A hub motor drives each side of a 105 kg indoor robot. This part carries the motor and lets its wheel follow the floor. Datum: the motor's axis, in the middle of the part's width; y rearward, z up.

- Motor shaft: 16 mm, 14 across its level flats, gripped from below by a separate cap with M6 screws at x ±8, y ±14.
- Pivot at y -82, z -33: two bushes, 16 mm outside and 12 long with 2 mm flanges, in a fork 34.3 mm wide whose floor lies 15 mm below the pivot.
- Stop: a rubber sleeve of 27 mm at y -82.6, z 1.
- A spring, 24 mm outside, presses down at y 40 with 77 N, its end at z 15, round a fixed upright M6 rod.
- Swing: 7 degrees down, 5 up.
- At peak the tyre, 59 mm outboard and 85 mm in radius, pushes with 153 N and carries 252 N.
- 200 a year.

Fork and flanges leave 30 mm of width, so I mill the arm from 6061 at that width: profile and cross bores from the side, shaft seat and screw holes from below, spring seat from above. It is anodised.

The shaft's seat is 16.1 mm wide and leaves 11 mm of metal above the flats. Just ahead of it the push bends the arm with 14.9 N m and the spring with 3.7, less 2.0 from the tyre. On 30 x 11 mm that is 27 MPa; with the sideways bending and twist from the 59 mm offset it comes to about 43 MPa, so strength is no issue. The underside stays 0.5 mm above the axis, so the cap can draw tight on the flats.

The pivot boss has a 14 mm radius, which clears the fork's floor by 1 mm. The spring sits in a recess of 24.5 mm, 3 deep. Below it the hole is 18 mm wide: over the swing it shifts by up to about 5 mm against the rod, and 6 mm are free.

CAD program (OpenSCAD, mm):

```openscad
// Swing arm.

$fn = 96;
eps = 0.01;

GLUE = 0.1;
TYRE_D = 170;
SHAFT_FLATS = 14;
SHAFT_SEAT = 16.1;
ARM_W = 30;
ARM_TOP = 18;
ARM_BOSS = 14;
ARM_NOSE = -102;
ARM_CHIN = -6;
ARM_NECK = -29;
ARM_TAIL = 56;
PIVOT_Y = -82;
PIVOT_Z = 52;
SWING = [-7, 5];  // the wheel drops 10 mm and rises 7; a second pin, so far above the pivot, ends the swing in a rubber sleeve
STOP_PIN = 34;
SLEEVE_D = 27;
SPRING_Y = 40;
SPRING_SEAT = [24.5, 3];
SPRING_HOLE = 18;
CLAMP_GAP = 1;
CLAMP_SCREW = [8, 14];
CLAMP_SCREW_D = 6;
BUSH_D = 16;
LEAD_IN = 0.5;
NECK_R = 12;
NOSE_R = 16;
TAIL_R = 3;
SIDES = [1, -1];
AXLE_Z = TYRE_D / 2;
PIVOT = [PIVOT_Y, PIVOT_Z - AXLE_Z];  // in the swing arm's side view
MID_SWING = (SWING[0] + SWING[1]) / 2;
SLEEVE = PIVOT + STOP_PIN * [sin(MID_SWING), cos(MID_SWING)];

// The front flank runs from the chin to the pivot's boss, leaning this far from upright.
chin_ray = [ARM_NOSE, ARM_CHIN] - PIVOT;
flank_lean = atan2(chin_ray[1], chin_ray[0]) + acos(ARM_BOSS / norm(chin_ray)) - 180;

// A thin upright slice of the arm that ends at the neck.
module neck_slice() {
    translate([ARM_NECK - 1, CLAMP_GAP / 2])
        square([1, ARM_TOP - CLAMP_GAP / 2]);
}

// The swing arm from the side: sketch x runs along y, sketch y up.
module arm_profile() {
    offset(r = -NECK_R) offset(delta = NECK_R)
        union() {
            // nose and pivot boss
            hull() {
                for (y = [ARM_TOP - NOSE_R, ARM_CHIN + NOSE_R * tan(flank_lean / 2)])
                    translate([ARM_NOSE + NOSE_R, y])
                        circle(NOSE_R);
                translate(PIVOT)
                    circle(ARM_BOSS);
                neck_slice();
            }
            // tail
            hull() {
                neck_slice();
                for (y = [CLAMP_GAP / 2 + TAIL_R, ARM_TOP - TAIL_R])
                    translate([ARM_TAIL - TAIL_R, y])
                        circle(TAIL_R);
            }
        }
}

// The pivot's bore, with a lead-in for the bush at both ends.
module bush_bore() {
    cylinder(h = ARM_W + 2 * eps, d = BUSH_D, center = true);
    for (side = [0, 1])
        mirror([0, 0, side])
            translate([0, 0, ARM_W / 2 - LEAD_IN])
                cylinder(h = LEAD_IN + eps, r1 = BUSH_D / 2, r2 = BUSH_D / 2 + LEAD_IN + eps);
}

difference() {
    rotate([90, 0, 90])
        difference() {
            linear_extrude(ARM_W, center = true)
                arm_profile();
            translate(PIVOT)
                bush_bore();
            translate(SLEEVE)
                cylinder(h = ARM_W + 2 * eps, d = SLEEVE_D + GLUE, center = true);
        }

    // seat for the motor shaft's flats
    cube([ARM_W + 2 * eps, SHAFT_SEAT, SHAFT_FLATS], center = true);

    for (s = SIDES, t = SIDES)
        translate([s * CLAMP_SCREW[0], t * CLAMP_SCREW[1], 0])
            cylinder(h = ARM_TOP + eps, d = CLAMP_SCREW_D);

    // the spring's seat; its rod passes freely over the whole swing
    translate([0, SPRING_Y, 0]) {
        cylinder(h = ARM_TOP + eps, d = SPRING_HOLE);
        translate([0, 0, ARM_TOP - SPRING_SEAT[1]])
            cylinder(h = SPRING_SEAT[1] + eps, d = SPRING_SEAT[0]);
    }
}
```
